Keeps the fixed bearing of a servo motor in its seat.

- Bearing: outer ring 55 mm outside, its flat face 50 mm inside. This face stands 0.2 mm above the surrounding hub and must be held without any play.
- Hub: 68 mm across, with three M5 threads in bosses on a 68 mm circle at 0, 120 and 240°.
- A 37 mm shaft collar turns in the middle, and the bearing's inner ring is 38 mm across. Touch neither.
- Push along the shaft: up to 180 N.
- The winding surrounds it: room for 82 mm across and 4 mm thick.
- Inside the motor, dry and warm.
- 1,500 a year.

A flat washer with three screw holes does the whole job, so it is laser cut from S355 sheet, tumbled and zinc plated. It needs no die and no machining.

The bore is 49 mm. It covers the outer ring's whole face and stays 5.5 mm clear of the inner ring and 6 mm clear of the collar.

The plate is 3 mm thick. The screws pull it down towards the hub, 0.2 mm below the bearing, and it bends slightly like a spring. That takes up the play, whatever the small errors in seat depth. The 180 N push is shared by three M5 screws, 60 N each.

At 80 mm outside, 3.25 mm of metal remains beyond each 5.5 mm hole, and the winding stays clear.

The part in OpenSCAD (millimetres):

```openscad
// Bearing retainer.

$fn = 96;

CLEARANCE = 5.5;  // M5
RETAINER_CIRCLE = 68;
RETAINER_ANGLES = [0, 120, 240];
RETAINER_D = 80;
RETAINER_BORE = 49;
RETAINER_T = 3;

module on_circle(diameter, angles) {
    for (angle = angles)
        rotate([0, 0, angle])
            translate([diameter / 2, 0])
                children();
}

module retainer() {
    linear_extrude(height = RETAINER_T)
        difference() {
            circle(d = RETAINER_D);
            circle(d = RETAINER_BORE);
            on_circle(RETAINER_CIRCLE, RETAINER_ANGLES)
                circle(d = CLEARANCE);
        }
}

retainer();
```
